The arm swings a robot's flipper and holds its tip idler square to the belt. It stands outside the belt, in mud. 160 a year, all alike.

Datum: the plane 27 outside the belt's middle, on the axle; s toward the tip, z outward.
- Shaft: hexagon 17 across flats from z −4.8 to 5, with an M10 thread and a 30 × 2.5 washer.
- A 28 sleeve ends at z −7; the flange of its plain bush, 27 across, stands out to z −5 and needs 0.2 of end play to the arm. A lip seal 28 × 35 × 4 runs on the sleeve at z −12 to −8. A lock nut turns below z −14.
- Pulley rim: radius 65 to 75, up to z −5.
- Belt edge at z −1. Its teeth leave a half height of 56 at s 80 and 43 at s 148.
- Tip fork, 38 wide, from s 129: slides 4 out and 23 back. M5 threads at s 135 and 155, ±10 across; guide tongue 7.9 wide, 2 high, from s 130.
- Tension post, 16 across, at s 88, with an M6 thread.

Load: 325 N at s 246, in the belt's middle.

The idler sits 27 mm inside the arm, so the belt's pull bends the arm sideways and the tip load twists it. The belt loop leaves room inside, so ribs on the inner face stiffen it against the bending.

I mill the arm from 7075-T6, from both sides. The plate is 8 mm thick and kite-shaped, 81 mm wide at s 80. Ribs 10 mm deep run to s 148 and flank the fork. Where the pulley's rim passes they drop to 4 mm, which clears it by 1 mm. Outer pockets, 5 mm deep, save weight.

The hexagon is broached. 325 N × 246 mm = 80 N m on 9.8 mm of its length gives about 170 MPa at the corners, which decides for the strong alloy.

A boss reaches inward round the seal's seat. The washer is sunk 2.5 mm. Slots for four M5 screws and a groove 2.2 mm deep let the fork slide 27 mm without turning.

The part in build123d (millimetres):

```python
"""Flipper arm. z = 0 is the plate's inner face, x runs to the tip. Ribs inside the belt keep the idler square to it; the hub holds the seal of the bushes."""

from build123d import *

HEX_AF = 17
BUSH_FLANGE = 2
HOLLOW_TO = 247
HUB_SEAL, HUB_SEAL_X = (28, 35, 4), 242  # lip seal in the flipper arm: bore, outside, width
LAND_X = HUB_SEAL_X - 1
END_PLAY = 0.2
ARM_X, ARM_T = 254, 8
ARM_HUB_X = HOLLOW_TO + BUSH_FLANGE + END_PLAY
ARM_HUB_R, ARM_WAIST, ARM_END = 22, (80, 41), (174, 18)
ARM_RIB, ARM_RIB_TO, ARM_BAND, ARM_BAND_T = 10, 148, (52, 79), 4  # ribs inside the belt, and the low band that clears the pulley's rim
ARM_MOUTH = (8, 68)  # opens the pocket to the band, so that the ribs end blunt
WASHER_D, WASHER_T = 30, 2.5
CLAMP_S, CLAMP_T = (135, 155), 10
FORK_BACK, FORK_OUT = 23, 4  # travel of the fork; from 22.4 back the belt's lugs pass over the pulleys
FORK_FROM = 129
TONGUE_S, TONGUE_W, TONGUE_H = (FORK_FROM + 1, 159), 8, 2  # guides the fork in the arm
POST_S = 88
METRIC = {3: (0.5, 3.4, 2.5, 5.5), 4: (0.7, 4.5, 3, 7), 5: (0.8, 5.5, 4, 8.5), 6: (1, 6.6, 5, 10), 8: (1.25, 9, 6, 13), 10: (1.5, 11, 8, 16), 12: (1.75, 13.5, 10, 18)}
Z = Vector(0, 0, 1)
TOP = (Align.CENTER, Align.CENTER, Align.MAX)


def facing(point, out, across=None):
    """A place whose z points along out."""
    return Plane(origin=point, x_dir=across, z_dir=out).location


def outline(plane, *points):
    """A polygon; a third number rounds that corner."""
    with BuildSketch(plane) as sketch:
        Polygon(*[p[:2] for p in points], align=None)
        for x, y, radius in (p for p in points if len(p) > 2):
            fillet(sketch.vertices().sort_by_distance((x, y, 0))[0], radius)
    return sketch.sketch


def drill(points, out, diameter, depth):
    """Plain holes in a face that looks along out."""
    with Locations(*[facing(p, out) for p in points]):
        Cylinder(diameter / 2, depth, align=TOP, mode=Mode.SUBTRACT)


def countersink(points, out, size, depth):
    """Clearance holes for ISO 10642 screws."""
    drill(points, out, METRIC[size][1], depth)
    with Locations(*[facing(p, out) for p in points]):
        Cone(size / 2, 1.12 * size, 0.62 * size, align=TOP, mode=Mode.SUBTRACT)


def seat(point, out, diameter, depth):
    """A bore with a lead-in."""
    drill([point], out, diameter, depth)
    with Locations(facing(point, out)):
        Cone(diameter / 2, diameter / 2 + 0.5, 0.5, align=TOP, mode=Mode.SUBTRACT)


def pockets(plane, polygons, rib, radius):
    """Pockets that fill the polygons but for ribs between them, with round corners."""
    faces = []
    for polygon in polygons:
        with BuildSketch(plane) as sketch:
            Polygon(*polygon, align=None)
            offset(amount=-rib / 2, kind=Kind.INTERSECTION)
            fillet(sketch.vertices(), radius)
        faces += sketch.sketch.faces()
    return faces


def hexagon(z, across_flats):
    with BuildSketch(Plane.XY.offset(z)) as sketch:
        RegularPolygon(across_flats / 2, 6, major_radius=False)
    return sketch.sketch


(waist_s, waist), (end_s, end), (band_from, band_to) = ARM_WAIST, ARM_END, ARM_BAND
edge = outline(Plane.XY, (0, -ARM_HUB_R), (waist_s, -waist, 20), (end_s, -end, 8), (end_s, end, 8), (waist_s, waist, 20), (0, ARM_HUB_R))
cells = [[(20, 0), (20, s * 24.5), (waist_s - 2, s * 38), (waist_s - 2, 0)] for s in (-1, 1)] + [[(waist_s - 2, s * 8), (waist_s - 2, s * 38), (108, s * 31.5), (108, s * 8)] for s in (-1, 1)]
inner_cells = [[(21, 0), (21, s * 25), (band_from - 2, s * 32), (band_from - 2, 0)] for s in (-1, 1)] + [[(band_to - 2, -39), (band_to - 2, 39), (160, 19), (160, -19)]]
boss = ARM_X - LAND_X
with BuildPart() as arm:
    extrude(edge, amount=ARM_T, dir=Z)
    with BuildSketch():
        add(edge)
        Rectangle(2 * ARM_RIB_TO, 4 * waist, mode=Mode.INTERSECT)
    extrude(amount=-ARM_RIB)
    with Locations(((band_from + band_to) / 2, 0, -ARM_BAND_T)):
        Box(band_to - band_from, 4 * waist, ARM_RIB, align=TOP, mode=Mode.SUBTRACT)
    extrude(pockets(Plane.XY, inner_cells, 4, 4.5), amount=ARM_RIB, dir=-Z, mode=Mode.SUBTRACT)
    with Locations((band_to, 0, -ARM_BAND_T)):
        Box(*ARM_MOUTH, ARM_RIB, align=TOP, mode=Mode.SUBTRACT)
    with Locations((0, 0, ARM_T)):
        Cylinder(ARM_HUB_R, ARM_T + boss, align=TOP)
    seat((0, 0, -boss), -Z, HUB_SEAL[1], HUB_SEAL_X + HUB_SEAL[2] - LAND_X)
    drill([(0, 0, -boss)], -Z, HUB_SEAL[0] + 2, ARM_HUB_X - LAND_X)
    extrude(pockets(Plane.XY.offset(ARM_T), cells, 4, 4.5), amount=5, dir=-Z, mode=Mode.SUBTRACT)
    with BuildSketch():
        with Locations(*[((sum(CLAMP_S) + FORK_OUT - FORK_BACK) / 2, t) for t in (-CLAMP_T, CLAMP_T)]):
            SlotCenterToCenter(CLAMP_S[1] - CLAMP_S[0] + FORK_OUT + FORK_BACK, METRIC[5][1])
    extrude(amount=ARM_T, mode=Mode.SUBTRACT)
    with BuildSketch():
        with Locations((end_s, 0)):
            SlotOverall(2 * (end_s - TONGUE_S[0] + FORK_BACK + 1), TONGUE_W)
    extrude(amount=TONGUE_H + 0.2, mode=Mode.SUBTRACT)
    extrude(hexagon(ARM_T, HEX_AF), amount=-2 * ARM_T, mode=Mode.SUBTRACT)
    drill([(0, 0, ARM_T)], Z, WASHER_D + 1, WASHER_T)
    countersink([(POST_S, 0, ARM_T)], Z, 6, ARM_T)

result = arm.part
```
